At the end of each closing stroke a breaker's drive lever lands on a rubber pad. Design the beam behind the pad, which must lead the blow into two steel side plates and keep it off the moulded case.

Datum: the middle of the pad, on the plane where the beam's back rests. The pad is 36 mm wide and 12 mm high. The side plates' inner faces are 63.9 mm apart and each plate is 3.04 mm thick. Each has a window 12.1 mm high, centred on the datum, whose rear edge is the seat. The case wall is recessed to 1.26 mm behind the seat, from 7 mm below the datum to 21 mm above; the beam may not touch it. The lever lands 12 mm in front of the seat, and the pad with its hard face takes about 7 mm of that.

The blow is about 3.5 J; if the pad gives by 1.25 mm, it peaks near 5.6 kN. One per breaker, 10,000 a year.

This is a short beam in bending, with little depth to work in. It is blanked from 4.76 mm 42CrMo4 while soft, then quenched and tempered to 42 HRC.

A tab 12 mm high at each end stands in a plate's window and reaches the plate's outer face. Between the plates the beam can be higher than the windows. It uses the recess: 6 mm below the datum and 20 mm above, 26 mm in all. That gives a section modulus of 98 mm³.

Half the blow, 2.8 kN, acts on an arm of about 24.5 mm between seat and pad: 69 N·m, or 700 MPa if the whole height shares the load. The pad sits low on the beam, so its lower part will see more. That is why the steel is tempered, and it has to be proved in test. The middle should bend by about 0.6 mm, within the 1.26 mm behind it.

The upper corners have a radius of 3 mm, the tabs 1.5 mm.

The part in CadQuery (millimetres):

```python
"""Buffer bridge. Tempered beam that leads the closing blow into the side plates, in whose windows its tabs stand; the origin is on its back, between them."""

import cadquery as cq

SHEET = 3.04
RUN = 0.1
BLANK_R = 1.5
PITCH = 70
PLATE_OUT = PITCH / 2
PLATE_IN = PLATE_OUT - SHEET
BEND_R = 3
ANVIL_T = 4.76
ANVIL_Z = (142, 168)
CUSHION_Z = (ANVIL_Z[0], 154)

tabs = (
    cq.Workplane("XZ")
    .rect(2 * PLATE_OUT, CUSHION_Z[1] - CUSHION_Z[0])
    .extrude(ANVIL_T)
)

bridge = (
    cq.Workplane("XZ")
    .center(0, (sum(ANVIL_Z) - sum(CUSHION_Z)) / 2)
    .rect(2 * (PLATE_IN - RUN), ANVIL_Z[1] - ANVIL_Z[0])
    .extrude(ANVIL_T)
    .union(tabs)
)
bridge = bridge.edges("|Y").edges(">Z").fillet(BEND_R)
bridge = bridge.edges("|Y").edges("<X or >X").fillet(BLANK_R)

result = bridge
```
